In a small flying toy this gear takes power from the motor's pinion, carries the propeller and runs on a still steel spindle of 2.0 mm. All heights are from the toy's lowest face.

The pinion has 10 teeth of module 0.3, 20 degrees, with a profile shift of +0.35. Its axis is 6.6 mm from the spindle and its teeth span 13.2 to 16.2. We want a reduction of 3.4. The propeller's hub sits at 7.6 to 10.6 and has a bore 4.25 across with flats 3.65 apart. Steel washers, 5 mm across, bound the gear at 7.3 and 15.6; leave some 0.35 of end play. A rib stands round the gear at radius 6.6, from 15.5 upward, over 230 degrees and open toward the pinion; it is part of the hub that carries the motor and turns about the spindle against the propeller.

Torque is 1.7 mN·m in flight and 4.8 in a jam. The propeller pulls up with 0.2 N at about 10,000 rpm. There is no lubrication service. Yearly quantity: 300,000.

The ratio gives 34 teeth. A shift of -0.35 balances the pinion's, so the centres stay at 0.3 × 44 / 2 = 6.6 mm. A jam puts 4.8 / 5.1 = 0.94 N on the teeth, which a 1.6 mm face carries with ease. They lie at 13.5 to 15.1, so they stay within the pinion's width when the gear rises. The teeth are thinned by 0.06 mm for backlash.

Acetal slides well on dry steel, and the whole 7.95 mm length has a 2.1 mm bore, which spreads the side load. The top of the sleeve is a thrust face 4.8 mm across, 0.15 above the teeth, so only it meets the washer. The moulding gate sits in a sunken ring in the web, where its mark can't rub.

Below the sleeve is a spigot 4.3 mm across with flats 3.7 apart. It is 0.05 larger than the propeller's bore and has a tapered lead-in.

CAD program (FreeCAD, mm):

```python
"""Gear."""

import math
import FreeCAD as App
import Part
from FreeCAD import Vector

FLOOR_Z = 16.5
ROOT_ROUND = 0.35
FIT = 0.1
SPINDLE_D = 2.0
COLLAR_T = 0.6
WASHER_T = 0.3
END_PLAY = 0.35
MODULE = 0.3
GEAR_TEETH = 34
SHIFT = 0.35
BACKLASH = 0.06
GEAR_TOP_Z = FLOOR_Z - COLLAR_T - WASHER_T - END_PLAY
GEAR_Z, GEAR_W, GEAR_BORE = 13.5, 1.6, SPINDLE_D + FIT
SLEEVE_D, SPIGOT_D, SPIGOT_FLATS, SPIGOT_Z = 4.8, 4.3, 3.7, 7.3
PROP_Z = 7.6
PROP_HUB_H = 3.0


def turned(*points):
    """A section of (radius, height) corners, revolved about z."""
    corners = [Vector(r, 0, z) for r, z in points]
    section = Part.Face(Part.makePolygon(corners + corners[:1]))
    return section.revolve(Vector(0, 0, 0), Vector(0, 0, 1), 360)


def involute_wheel(teeth, shift, z, thinned=0):
    """Spur teeth of 20 degrees, with one tooth on +x."""
    pitch, pressure = MODULE * teeth / 2, math.radians(20)
    base, tip, root = pitch * math.cos(pressure), pitch + MODULE * (1 + shift), pitch - MODULE * (1.25 - shift)
    thick = MODULE * (math.pi / 2 + 2 * shift * math.tan(pressure)) - thinned

    def flank(r, side, k):
        roll = math.acos(min(base / r, 1))
        half = thick / (2 * pitch) + math.tan(pressure) - pressure - math.tan(roll) + roll
        angle = k * 2 * math.pi / teeth + side * half
        return Vector(r * math.cos(angle), r * math.sin(angle), z)

    def involute(side, k):
        curve = Part.BSplineCurve()
        curve.interpolate([flank(r, side, k) for r in radii])
        return curve

    radii = [base + (tip - base) * s for s in (0, 0.15, 0.4, 0.7, 1)]
    curves = []
    for k in range(teeth):
        curves += [
            Part.LineSegment(flank(root, -1, k), flank(base, -1, k)),
            involute(-1, k),
            Part.Arc(flank(tip, -1, k), flank(tip, 0, k), flank(tip, 1, k)),
            involute(1, k),
            Part.LineSegment(flank(base, 1, k), flank(root, 1, k)),
            Part.Arc(flank(root, 1, k), flank(root, 0, k + 0.5), flank(root, -1, k + 1)),
        ]
    return Part.Face(Part.Wire([c.toShape() for c in curves]))


def make_gear():
    shoulder = PROP_Z + PROP_HUB_H
    spigot = Part.makeCylinder(SPIGOT_D / 2, shoulder - SPIGOT_Z, Vector(0, 0, SPIGOT_Z))
    spigot = spigot.common(Part.makeBox(SPIGOT_D + 1, SPIGOT_FLATS, shoulder - SPIGOT_Z,
                                        Vector(-(SPIGOT_D + 1) / 2, -SPIGOT_FLATS / 2, SPIGOT_Z)))
    lead_in = turned((SPIGOT_FLATS / 2 - 0.2, SPIGOT_Z), (SPIGOT_D, SPIGOT_Z), (SPIGOT_D, SPIGOT_Z + 1))
    spigot = spigot.cut(lead_in)

    wheel = involute_wheel(GEAR_TEETH, -SHIFT, GEAR_Z, BACKLASH).extrude(Vector(0, 0, GEAR_W))
    web = turned((SLEEVE_D / 2, GEAR_Z + GEAR_W), (SLEEVE_D / 2, GEAR_Z + 1), (3.7, GEAR_Z + 1), (3.8, GEAR_Z + GEAR_W))
    roots = [e for e in web.Edges
             if isinstance(e.Curve, Part.Circle) and abs(e.CenterOfMass.z - (GEAR_Z + 1)) < 1e-4]
    web = web.makeFillet(ROOT_ROUND, roots)
    wheel = wheel.cut(web)

    sleeve = Part.makeCone(SLEEVE_D / 2 - 0.05, SLEEVE_D / 2, GEAR_Z - shoulder, Vector(0, 0, shoulder))
    thrust = Part.makeCylinder(SLEEVE_D / 2, GEAR_TOP_Z - GEAR_Z, Vector(0, 0, GEAR_Z))  # thrust face
    gear = spigot.multiFuse([sleeve, wheel, thrust]).removeSplitter()

    bore = Part.makeCylinder(GEAR_BORE / 2, GEAR_TOP_Z - SPIGOT_Z + 2, Vector(0, 0, SPIGOT_Z - 1))
    sink = 0.2 / math.tan(math.radians(60 / 2))
    countersink = Part.makeCone(GEAR_BORE / 2, GEAR_BORE / 2 + 0.2, sink, Vector(0, 0, GEAR_TOP_Z - sink))
    return gear.cut(bore).cut(countersink).removeSplitter()


result = make_gear()
Part.show(result)
```
